Robots keep their encoders' turn counts with a small battery that staff replace from above, through a window in the cast base; 300 bases a year need a part that closes this window and holds the battery. Centred on the window, which is 40 x 28, the base has a flat recess of 64 x 56, 3 deep, with four M4 threads at x ±24, y ±20, and a 1 mm rubber gasket lies on it. The 60 g pack is 36 x 22 and hangs 56 down through the window, with two blind M3 threads in its top at x ±10; coolant and boots come from above.

A flat plate is enough, because the pack can hang from it and come out with it in one move. It is laser cut from 3 mm S235, tumbled to take off the sharp edges, and painted.

At 60 x 52 it drops into the recess with 2 mm all round. It overlaps the window by 10 and 12 mm, which gives the gasket a proper land, and 3 mm of steel stays flat between the four M4 screws and bears a boot.

Two 3.4 mm holes on the centre line take the pack's M3 screws, so a new battery is screwed on at the bench. These holes lie inside the gasket's ring. The pack's threads are blind, but only the screw heads keep coolant from seeping in between lid and pack; that needs a splash test.

The model, in build123d:

```python
"""Battery lid."""

import math
from collections import namedtuple
from build123d import *

TOP = Plane.XY
STOCK = 3  # on the machined faces of a casting
LEAD_IN = 1  # chamfer at the mouth of a seat


def corners(x, y, centre=(0, 0)):
    return [(centre[0] + i * x, centre[1] + j * y) for i, j in ((1, 1), (-1, 1), (-1, -1), (1, -1))]


def outline(points):
    """A face in XY through corners (x, y) or (x, y, radius)."""
    if sum(a[0] * b[1] - b[0] * a[1] for a, b in zip(points, points[1:] + points[:1])) < 0:
        points = points[::-1]
    face = Face(Wire.make_polygon([p[:2] for p in points]))
    for x, y, radius in (p for p in points if len(p) > 2):
        face = face.fillet_2d(radius, [face.vertices().sort_by_distance((x, y, 0))[0]])
    return face


def oblong(length, width, radius, centre=(0, 0)):
    return [(*p, radius) for p in corners(length / 2, width / 2, centre)]


def prism(points, start, end, side=TOP, draft=0):
    """An outline drawn out from start to end; with draft it narrows on the way."""
    with BuildPart(mode=Mode.PRIVATE) as part:
        extrude(side.offset(start) * outline(points), amount=abs(end - start), dir=side.z_dir * math.copysign(1, end - start), taper=draft)
    return part.part


def turned(profile, side=TOP, at=(0, 0)):
    """A profile (radius, height) or (radius, height, corner radius), revolved about the side's z."""
    with BuildPart(mode=Mode.PRIVATE) as part:
        revolve(side * Pos(*at) * Rot(90, 0, 0) * outline(profile), Axis(side.from_local_coords((*at, 0)), side.z_dir))
    return part.part


def disc(radius, start, end, side=TOP, at=(0, 0), inside=0):
    return turned([(inside, start), (radius, start), (radius, end), (inside, end)], side, at)


PITCHES = {3: 0.5, 4: 0.7, 5: 0.8, 6: 1, 8: 1.25, 10: 1.5, 12: 1.75, 14: 1.5, 16: 2, 19: 1, 20: 2.5, 24: 3}
TAP_DRILL = {3: 2.5, 4: 3.3, 5: 4.2, 6: 5, 8: 6.8, 10: 8.5, 12: 10.2, 14: 12.5, 16: 14, 20: 17.5, 24: 21}
CLEARANCE = {3: 3.4, 4: 4.5, 5: 5.5, 6: 6.6, 8: 9, 10: 11, 12: 13.5, 16: 17.5}
COUNTERBORE = {5: 10, 6: 11, 8: 15, 10: 18, 12: 24, 16: 26}
DRILL_POINT = 118
Flat = namedtuple("Flat", "name z length width at stock", defaults=((0, 0), STOCK))
Seat = namedtuple("Seat", "name d z top at hole cored fit island", defaults=((0, 0), 0, False, False, 0))
Pocket = namedtuple("Pocket", "name length width radius z top at band", defaults=((0, 0), 0))
Groove = namedtuple("Groove", "name d z width at")


def drilled(holes):
    """Diameter and full depth of the drill."""
    if holes.kind == "tap":
        return TAP_DRILL[holes.size], holes.depth + 3 * PITCHES[holes.size]
    if holes.kind == "ream":
        return holes.size - 0.15, holes.depth
    return CLEARANCE[holes.size] if holes.kind == "clear" else holes.size, holes.depth


def hole_profile(holes):
    d, deep = drilled(holes)
    mouth, r = holes.z + 0.5, d / 2 if holes.kind == "clear" else holes.size / 2
    profile = [(0, mouth), (r, mouth)]
    if holes.sunk:
        wide = COUNTERBORE[holes.size] / 2
        profile = [(0, mouth), (wide, mouth), (wide, holes.z - holes.sunk), (r, holes.z - holes.sunk)]
    if holes.through:
        return profile + [(r, holes.z - holes.depth - 1), (0, holes.z - holes.depth - 1)]
    if r > d / 2:
        profile += [(r, holes.z - holes.depth)] + [(d / 2, holes.z - holes.depth)] * (deep > holes.depth)
    return profile + [(d / 2, holes.z - deep), (0, holes.z - deep - d / 2 / math.tan(math.radians(DRILL_POINT / 2)))]


def machine(cuts):
    """Takes faces, seats, pockets and holes off the part that is being built."""
    faces, bores = [], []
    for side, features in cuts:
        for f in features:
            if isinstance(f, Flat):
                faces.append(prism(corners(f.length / 2, f.width / 2, f.at), f.z, f.z + f.stock + 1, side))
            elif isinstance(f, Seat):
                r, inner = f.d / 2, f.island / 2
                wall = [(r, f.top - LEAD_IN), (r + LEAD_IN + 0.2, f.top + 0.2)] if f.fit else [(r, f.top + 0.2)]
                faces.append(turned([(inner, f.z), (r, f.z), *wall, (inner, f.top + 0.2)], side, f.at))
            elif isinstance(f, Groove):
                faces.append(disc(f.d / 2, f.z, f.z + f.width, side, f.at))
            elif isinstance(f, Pocket):
                faces.append(prism(oblong(f.length, f.width, f.radius, f.at), f.z, f.top + 0.2, side))
            else:
                bore = turned(hole_profile(f), side)
                bores += [Pos(side.x_dir * x + side.y_dir * y) * bore for x, y in f.points]
    for cutters in filter(None, (faces, bores)):
        add(cutters, mode=Mode.SUBTRACT)


LID = (60, 52)
LID_SCREWS = corners(24, 20)
Plate = namedtuple("Plate", "thick outline windows holes cuts", defaults=((),))
SHEET = 3
BATTERY_SCREWS = [(-10, 0), (10, 0)]


def for_screws(places, size):
    return [(p, CLEARANCE[size]) for p in places]


BATTERY_LID = Plate(SHEET, oblong(*LID, 6), [], for_screws(LID_SCREWS, 4) + for_screws(BATTERY_SCREWS, 3))


def plate_face(plate):
    with BuildSketch(mode=Mode.PRIVATE) as blank:
        add(outline(plate.outline))
        for window in plate.windows:
            add(outline(window), mode=Mode.SUBTRACT)
        for at, d in plate.holes:
            with Locations(at):
                Circle(d / 2, mode=Mode.SUBTRACT)
    return blank.face()


plate = BATTERY_LID

with BuildPart() as piece:
    extrude(plate_face(plate), amount=plate.thick)
    machine([(TOP, plate.cuts)])

result = piece.part
```
